This piece ties a camera head's square column to its round foot, from inside the column. Heights count from the foot's top face.

- The column is 34.1 mm square inside with 2 mm walls, and stands on the foot. Each wall has two 3.7 mm holes, 3.175 mm up and 8.9 mm either side of its middle, for 6-32 screws 6.35 mm long.
- The foot is 4 mm thick. Four flat-head 6-32 screws, 9.5 mm long, come up through it on a 23 mm circle, in line with the middles of the walls.
- A 12.7 mm cable hole in the foot's centre must stay open.
- A window in the column starts 6.35 mm up. A cable coupling is pushed in there and lies on this piece.
- It passes on 4.9 N m of twist, 36 N of weight either way and 5 N m of tipping.
- 500 a year.

The piece has to fill the tube and take threads from two directions, so it is a solid block milled from 6061-T6 flat bar. It is 33.9 mm square, which leaves 0.1 mm on each side, and its corners are rounded to 1.5 mm. A 0.4 mm chamfer round the top leads the column on.

At 6.35 mm high it ends level with the window's lower edge, so the coupling slides straight onto a flat floor. The foot's screws reach about 5.6 mm into their threads and stay below that floor.

Eight side threads, 5.5 mm deep, lie at mid-height. A side screw enters 6.35 − 2 − 0.1 = 4.25 mm, more than its own diameter. The side threads are cut in a jig, so that they line up with the column's holes. The block is then tumbled and anodised black.

The part in build123d (millimetres):

```python
"""Foot plug."""

from build123d import *

IN = 25.4
LEAD_IN = 0.4
PLAY = 0.2  # of a plug in its tube; the plugs are milled to suit each lot of tube
SCREW_D = 3.5
TAP_DRILL = 2.7
SIDE_THREAD = 5.5  # depth of the threads in the plugs' sides
WIRE_HOLE_D = IN / 2
FOOT_SCREW_PCD = 23
WALL = 2.0  # of all tubes
TUBE_W = 1.5 * IN
END_HOLE = IN / 8  # from a tube's end to its screw holes
POST_SCREW = 8.9  # from the middle of a face
PLUG_W, PLUG_H, PLUG_R = TUBE_W - 2 * WALL - PLAY, IN / 4, 1.5
SIDE_DRILL = PLUG_W / 2 - POST_SCREW  # neighbouring side holes meet
SIDES = [Vector(0, -1, 0), Vector(1, 0, 0), Vector(0, 1, 0), Vector(-1, 0, 0)]


def side_places(half_x, half_y, z, offsets):
    """Places on the four sides of a block, z pointing outward."""
    return [
        Plane(origin=Vector(side.X * half_x, side.Y * half_y, z) + Vector(-side.Y, side.X, 0) * offset, x_dir=(0, 0, 1), z_dir=side).location
        for side in SIDES
        for offset in offsets
    ]


def plug_outline(width=PLUG_W):
    with BuildSketch() as outline:
        RectangleRounded(width, PLUG_W, PLUG_R)
    return outline.sketch


with BuildPart() as plug:
    extrude(plug_outline(), PLUG_H)
    chamfer(plug.edges().group_by(Axis.Z)[-1], LEAD_IN)
    Hole(WIRE_HOLE_D / 2)
    with PolarLocations(FOOT_SCREW_PCD / 2, 4):
        Hole(SCREW_D / 2)
    with Locations(*side_places(PLUG_W / 2, PLUG_W / 2, END_HOLE, (-POST_SCREW, POST_SCREW))):
        Hole(SCREW_D / 2, SIDE_THREAD)
        Hole(TAP_DRILL / 2, SIDE_DRILL)

result = plug.part
```
